Design the intermediate rail of a walkway's guard railing, which stops a person from slipping through below the handrail. It joins two uprights of 25 mm square tube at 590 mm centres, with its axis 610 mm above the walkway and the handrail's underside at 1,225 mm; each upright has a 5 mm cross hole at 616 mm through which a closed space can breathe. Somebody may stand on its middle with 1 kN. The railing is indoors and painted after welding, and 120 rails are needed a year.

The clear distance between the uprights is 590 - 25 = 565 mm, and that is the rail's length, cut square so that it welds all round to both faces.

I use 25 x 25 x 3 mm square tube in S355, the width of the uprights, so nothing stands out to catch clothing. With 1 kN at mid-span, taken as simply supported, the moment is 1,000 x 0.565 / 4 = 141 N m. The tube's section modulus is about 1,560 mm³, which gives 90 MPa, a quarter of the yield strength.

The tube stays open at both ends. Its 19 mm bore takes in the uprights' breathing holes, which lie 6 mm above its axis, so welding gas can escape and the rail needs no hole of its own. A saw cut is the only operation.

One rail in each bay isn't enough, though. It leaves 597.5 mm open below it and 602.5 mm above it, where ISO 14122-3 allows 500 mm, so a person can still slip through. No other height cures that, since the two gaps always add up to 1,200 mm. I therefore ask the railing's designer for two of these rails in each bay, in place of the one at 610 mm, with their axes 405 and 820 mm above the walkway, which leaves gaps of 392.5 mm at the most. I ask the uprights' designer to move the breathing holes from 616 mm to 411 and 826 mm, so that each rail's bore still takes one in. The same rail fits at both heights, so the model below serves for both, and 240 are needed a year instead of 120. Until every bay has its two rails, the railing doesn't guard the walkway and mustn't be relied on.

CAD program (CadQuery, mm):

```python
"""Knee rail; z runs along it from one end."""

import cadquery as cq

RAILING = (25, 25, 3)
STANCHION_PITCH = 590
KNEE_RAIL_L = STANCHION_PITCH - RAILING[1]


def hollow(width, height, wall, length):
    """A hot-finished hollow section, EN 10210."""
    outer = cq.Workplane("XY").rect(width, height).extrude(length).edges("|Z").fillet(1.5 * wall)
    bore = (
        cq.Workplane("XY")
        .rect(width - 2 * wall, height - 2 * wall)
        .extrude(length)
        .edges("|Z")
        .fillet(0.5 * wall)
    )
    return outer.cut(bore)


result = hollow(*RAILING, KNEE_RAIL_L)
```
